Sheets stacked 90 mm long form the stator iron of a ten-pole servo motor, which carries twelve coils wound in place by a 1.8 mm needle round slot linings 0.5 mm thick. About the shaft's axis, the rotor is 50.5 mm across, the aluminium housing's bore is 90 mm and has to grip the stack up to about 110 °C, end insulators locate with four 2.4 mm pegs on an 83 mm circle, and an M5 cone-point screw comes down 11.6 mm left of the upright centreline to lock the stack against 19.11 N m. Flux alternates at 250 Hz in continuous duty and at 417 Hz at top speed; 10,000 stacks a year take about 2.57 million sheets.

Iron loss decides the sheet: at 250 Hz eddy loss grows with thickness squared, so I use M270-35A at 0.35 mm, half the eddy loss of 0.5 mm. A progressive die stamps it from strip with bonding varnish.

The outside is 90.095 mm; that interference runs out after 92 K, since aluminium outgrows steel by 11.5 µm per metre and kelvin. The 51.5 mm bore leaves a 0.5 mm running gap. One closed ring needs no joining, but its slots must admit the needle, hence 3 mm mouths. Teeth are 7 mm wide with parallel sides, and the slot floor lies 40 mm from the axis. Four 2.5 mm holes take the pegs and sit behind teeth, where the iron is deepest. The right-angled vee for the screw is also behind a tooth, and its two flanks lock the stack without play.

The part in build123d (millimetres):

```python
"""Stator lamination."""

import math
from build123d import *

STATOR_SHEET_T = 0.35
STATOR_D = 90
SHRINK_FIT = 0.095
VEE_X = -11.6
VEE_Y = 41
SLOTS, STATOR_BORE, TOOTH_W, SHOE, SLOT_FLOOR, SLOT_MOUTH, SLOT_R = 12, 51.5, 7, 26.8, 40, 3, 0.8
SLOT_PITCH = 360 / SLOTS
PEG_CIRCLE = 83
PEG_HOLE = 2.5


def polar(radius, angle):
    return radius * math.cos(math.radians(angle)), radius * math.sin(math.radians(angle))


def turned(x, y, angle):
    return tuple(Vector(x, y).rotate(Axis.Z, angle))[:2]


PEGS = [polar(PEG_CIRCLE / 2, 45 + 90 * k) for k in range(4)]


def outline(points, plane=Plane.XY):
    """A closed outline through (x, y), or (x, y, corner radius)."""
    with BuildSketch(plane) as shape:
        with BuildLine():
            FilletPolyline(*[p[:2] for p in points], radius=[p[2] if len(p) > 2 else 0 for p in points], close=True)
        make_face()
    return shape.sketch


def beside_tooth(along, across):
    """A point of the slot on the x axis, measured along and across the tooth below it."""
    return turned(along, across, -SLOT_PITCH / 2)


def slot_wall(inset=0.0):
    """Corners of a slot, from under one shoe round to the other; inset moves them into the slot."""
    lower = [(*beside_tooth(SHOE + inset, TOOTH_W / 2 + inset), SLOT_R - inset), (*beside_tooth(SLOT_FLOOR - inset, TOOTH_W / 2 + inset), SLOT_R - inset)]
    apex = (SLOT_FLOOR - inset) / math.cos(math.radians(SLOT_PITCH / 2))
    return [*lower, (apex, 0, SLOT_R - inset), *[(x, -y, r) for x, y, r in reversed(lower)]]


def slot_outline():
    half, mouth = math.radians(SLOT_PITCH / 2), SLOT_MOUTH / 2
    shoe_tip, inside = (SHOE - mouth * math.sin(half)) / math.cos(half), STATOR_BORE / 2 - 1
    return [(inside, -mouth, 0.3), (shoe_tip, -mouth, 0.3), *slot_wall(), (shoe_tip, mouth, 0.3), (inside, mouth, 0.3)]


def key_notch():
    """The right-angled vee in the lamination's rim, by which the stator is clocked and locked."""
    depth = 4
    return [(VEE_X, VEE_Y, 0.5), (VEE_X + depth, VEE_Y + depth, 0.3), (VEE_X - depth, VEE_Y + depth, 0.3)]


with BuildPart() as lamination:
    with BuildSketch():
        Circle((STATOR_D + SHRINK_FIT) / 2)
        Circle(STATOR_BORE / 2, mode=Mode.SUBTRACT)
        slot = outline(slot_outline())
        with PolarLocations(0, SLOTS):
            add(slot, mode=Mode.SUBTRACT)
        add(outline(key_notch()), mode=Mode.SUBTRACT)
        with Locations(*PEGS):
            Circle(PEG_HOLE / 2, mode=Mode.SUBTRACT)
    extrude(amount=STATOR_SHEET_T)

result = lamination.part
```
